Cables for the wrist motors of a welding robot, a 9 mm bundle that twists 155° each way, pass through the forearm's drive, and this part keeps them off a hollow shaft and pulley of 36 mm bore that spin round them at 3,600 rpm. Along the axis, from the forearm's joint face and positive toward the wrist, the spinning bore runs from −76.5 to +1 mm with screw heads out to −80.5; the forearm's wall, 0 to +13, offers a 56 mm bore and a rear face that is clear up to 62 mm diameter; a cable duct's wall with a 34.4 mm hole lies at about +81 to +85. The part turns with the forearm and goes in from the wrist's side; 300 a year.

Everything here is round and on one axis, so the piece is turned from 6061-T6 tube.

It is 34 outside, which leaves 1 mm all round inside the spinning 36 bore, and 24 inside, where a 9 mm bundle lies loose and can spread its twist. It runs from −84 to +87, 171 in all: 3.5 past the pulley's screw heads, so no cable can touch them, and 2 past the duct's wall.

Only the forearm's wall holds it. A collar 11 long is turned 0.06 over the 56 bore and pressed in. Behind it a flange, 59 across and 3 thick, lands on the wall's rear face and sets the depth. It stays inside the clear 62. The outer edges of the ends and the collar's leading edge have 0.5 chamfers, which help it into the bore. Inside, they would not spare the cables: each would leave two corners at the tube's mouth, and the bundle would rub on them as it twists. So the edge of the 24 bore is rounded to a radius of 2 at both ends. The 5 wall has room for this: 2.5 of flat end face is left between the rounding and the outer chamfer.

CAD program (build123d, mm):

```python
"""Roll guide tube, along z toward the wrist; the forearm's joint face lies at z = 227."""

from collections import namedtuple
from build123d import *

LEAD = 0.5  # lead-in chamfer of seats and spigots
ROLL_FACE = 227
HUB_INNER_X = 240
ROLL_TUBE_D, ROLL_TUBE_BORE, ROLL_TUBE_ENDS, HUB_BORE, COLLAR_PRESS = 34, 24, (143, 314), 56, 0.06
ROLL_TUBE_EDGE = 2  # radius at both mouths of the bore, where the cables rub as they twist


def turned(profile, on=Plane.XY):
    """A profile of (radius, height) revolved about the normal of on."""
    with BuildPart() as part:
        with BuildSketch(Plane(on.origin, x_dir=on.x_dir, z_dir=-on.y_dir)):
            with BuildLine():
                Polyline(*profile, close=True)
            make_face()
        revolve(axis=Axis(on.origin, on.z_dir))
    return part.part


Turning = namedtuple("Turning", "outside inside")


def contour(steps, way):
    """The (radius, z) corners of those steps, with a lead-in on each edge that stands out and a cone where two stand apart; way is 1 outside, -1 in a bore."""
    points = []
    for k, (d, z0, z1) in enumerate(steps):
        for z, other, along in ((z0, k - 1, 1), (z1, k + 1, -1)):
            edge = not 0 <= other < len(steps) or (way * (d - steps[other][0]) > 3.5 * LEAD and z in steps[other][1:] and steps[other][2] - steps[other][1] > 2.9)
            points += [(d / 2 - way * LEAD, z), (d / 2, z + along * LEAD)][::along] if edge else [(d / 2, z)]
    return points


ROLL_TUBE = Turning([(ROLL_TUBE_D, ROLL_TUBE_ENDS[0], ROLL_FACE + 2), (HUB_BORE + COLLAR_PRESS, ROLL_FACE + 2, HUB_INNER_X), (HUB_BORE + 3, HUB_INNER_X, HUB_INNER_X + 3),
                     (ROLL_TUBE_D, HUB_INNER_X + 3, ROLL_TUBE_ENDS[1])], [(ROLL_TUBE_BORE, *ROLL_TUBE_ENDS)])
turning = ROLL_TUBE

outside = contour(turning.outside, 1)

bore = [(d / 2, z) for d, *ends in turning.inside for z in ends[::-1]]  # sharp here, rounded below

with BuildPart() as tube:
    add(turned([*outside, *bore]))
    levels = tube.edges().group_by(Axis.Z)
    fillet([levels[k].sort_by(SortBy.LENGTH)[0] for k in (0, -1)], ROLL_TUBE_EDGE)

result = tube.part
```
